- Fixed stub on which one wheel of a pallet shuttle turns.
- Datum: outer face of the plate that carries it. The plate is 15 thick, with a 20 mm hole that has a 0.6 mm chamfer at the datum, and can be reached from behind.
- The wheel has two ball bearings, 25 × 52 × 15, side by side from 21 to 51 outside the plate. Their inner rings are 33.6 across at the shoulder.
- Between plate and bearings the wheel's hub has a 33 mm bore and turns round the axle.
- A cap closes the wheel; its inner face is at 55.
- Load: up to 4.6 kN upward, 40 outside the plate.
- A fitter must be able to take the wheel off and leave the axle in place.
- 3,200 a year.

The load hangs 40 mm outside the plate and bends the stub with 184 N m. I turn it from tempered 42CrMo4 bar.

The neck is 32 mm thick, which clears the hub's bore by 0.5 mm and gives the inner ring a shoulder. At the plate it sees 57 MPa. At the bearing's shoulder the lever is 19 mm, and the 25 mm journal also sees 57 MPa.

A spigot of 19.97 mm centres the axle. It is 13 mm long in a 15 mm plate, so a washer behind clamps the plate and not the spigot. An M10 thread, 23 mm deep, draws the neck's face on to the plate. To keep that face shut takes 184 N m / 5.8 mm = 32 kN, so the screw should be of class 10.9 or better. The washer has to bridge the gap between the screw's 16 mm head and the 20 mm hole. A soft one of 25 × 10.5 × 4 mm would dish at about 25 kN and let the face open, so it must be hardened to 300 HV or more.

The journal is 24.98 mm, a sliding fit. With the circlip out of its groove at 51 mm, the wheel comes off by hand.

The model, in CadQuery:

```python
"""Axle."""

import cadquery as cq

WHEEL_BEARING, WHEEL_BEARING_Z = (25, 52, 15, 33.6), 21  # two 6205: bore, outside, width, over the inner ring
CLIP_Z = WHEEL_BEARING_Z + 2 * WHEEL_BEARING[2]
AXLE_GROOVE = (23.9, 1.3)
AXLE_NECK, AXLE_HOLE, AXLE_PILOT, AXLE_END, AXLE_TAP = 32, 20, 13, 54, 23
SLIDE_FIT = 0.02
PITCH = {3: 0.5, 4: 0.7, 5: 0.8, 6: 1, 8: 1.25, 10: 1.5, 12: 1.75}
DRILL_POINT = 0.3  # 118 degrees: times the diameter


def tapped(m, depth):
    """Blind threads, drilled two pitches deeper."""
    drill, drill_depth = tap_drill(m, PITCH[m]), depth + 2 * PITCH[m]
    return turned([
        (0, 0), (m, 0), (m, depth), (drill, depth), (drill, drill_depth), (0, drill_depth + DRILL_POINT * drill),
    ])


def tap_drill(m, pitch):
    return round(m - pitch + 0.001, 1)


def turned(outline):
    """Revolves a closed outline of (diameter, z) about Z."""
    return cq.Workplane("XZ").polyline([(d / 2, z) for d, z in outline]).close().revolve(360, (0, 0, 0), (0, 1, 0))


def ring(outside, inside, z, width):
    return turned([(inside, z), (outside, z), (outside, z + width), (inside, z + width)])


AXLE_PILOT_D, AXLE_D = AXLE_HOLE - 0.03, WHEEL_BEARING[0] - SLIDE_FIT  # a wheel slides off once its cap and circlip are out
AXLE_BACK = [(AXLE_PILOT_D - 1.6, -AXLE_PILOT), (AXLE_PILOT_D, 0.8 - AXLE_PILOT), (AXLE_PILOT_D, 0), (AXLE_NECK, 0)]
AXLE_FRONT = [(AXLE_D - 1, AXLE_END), (AXLE_D, AXLE_END - 0.5), (AXLE_D, WHEEL_BEARING_Z), (AXLE_NECK, WHEEL_BEARING_Z)]

axle = (
    turned([(0, -AXLE_PILOT), *AXLE_BACK, *AXLE_FRONT[::-1], (0, AXLE_END)])
    .cut(ring(AXLE_NECK, AXLE_GROOVE[0], CLIP_Z, AXLE_GROOVE[1]))
    .cut(tapped(10, AXLE_TAP).translate((0, 0, -AXLE_PILOT)))
)

result = axle
```
